Where electric leads leave an aluminium tube, the sawn edge would cut them. Design the piece that protects them.

The tube is 22 mm outside with a 19 mm bore, and its end is square. Four leads pass, the thickest 3.4 mm in diameter; at one end it is ten of 1.6 mm. They already have their plugs on when this piece is fitted, and the plugs are too big to thread through it. Clamps with a 22.06 mm bore must still slide over the tube's end in service. The next part stands 10 mm beyond the end.

There is no load beyond the leads' own tug and the drone's vibration. One drone has thirteen such ends, which makes 260 a year.

The plugs decide the shape: the ring has a slit, so each lead slips in sideways. A slit 4 mm wide would take the 3.4 mm leads freely, but a lead could slip back into it and chafe on the 4 mm of sawn edge that it leaves bare. The slit is therefore 1 mm wide, less than the thinnest lead's 1.6 mm. The ring is sprung open by 2.4 mm to let the thickest leads in, which strains the nylon by only about 1%.

The spigot is 18.8 mm across, 0.1 mm free on each side in the bore, and 4 mm long. Adhesive holds it. A 1.5 mm flange, 21.4 mm across, covers the rest of the sawn edge but for its outermost 0.3 mm, which lies 1.5 mm behind the flange's face, out of the leads' reach. At 22 mm, the tube's own size, it would be too wide for the clamps: the spigot's play lets the flange sit 0.1 mm off centre, and a clamp has only 0.03 mm to spare on each side, so it could catch. The 0.3 mm that the smaller flange gives on each side takes up the 0.1 mm and a print 0.3 mm too large across. The way through is 16 mm, which leaves a 1.4 mm wall, and its mouths are chamfered where the leads bend out.

PA12 doesn't cut insulation as a sawn metal edge does, and is tough enough for a thin open ring. Nylon powder printing makes a year's 260 in a few batches without a mould, and the slit costs no extra step.

The model, in build123d:

```python
"""Tube bush. Pushed into a tube's end from below z = 0; its slit, sprung open, lets it on over a loom that has its plugs."""

import math
from build123d import *

TUBE = 22  # arms, legs and gimbal frames
ARM_WALL = 1.5
LEAD_IN = 0.5
BUSH_BORE, BUSH_L, BUSH_SLIT, BUSH_FLANGE = 16, 4, 1, 1.5  # lines each open end of a tube that cables leave; the slit is narrower than the thinnest lead
BUSH_RIM = TUBE - 0.6  # the flange's diameter, which lets the clamps slide over it
CUT = Mode.SUBTRACT


def section(profile):
    """Half the section of a round piece, from (diameter, z) or (diameter, z, chamfer) corners."""
    with BuildSketch(Plane.XZ, mode=Mode.PRIVATE) as shape:
        Polygon(*[(d / 2, z) for d, z in chamfered(profile)], align=None)
    return shape.sketch


def chamfered(profile):
    points = []
    for k, (d, z, *edge) in enumerate(profile):
        if not edge:
            points.append((d, z))
            continue
        for other in (profile[k - 1], profile[(k + 1) % len(profile)]):
            share = edge[0] / math.hypot((other[0] - d) / 2, other[1] - z)
            points.append((d + (other[0] - d) * share, z + (other[1] - z) * share))
    return points


spigot = TUBE - 2 * ARM_WALL - 0.2
with BuildPart() as liner:
    revolve(section([(BUSH_BORE, -BUSH_FLANGE, LEAD_IN), (BUSH_RIM, -BUSH_FLANGE, 0.4), (BUSH_RIM, 0), (spigot, 0), (spigot, BUSH_L, 0.3), (BUSH_BORE, BUSH_L, 0.3)]), Axis.Z)
    Box(TUBE, BUSH_SLIT, 2 * BUSH_L, align=(Align.MIN, Align.CENTER, Align.CENTER), mode=CUT)

result = liner.part
```
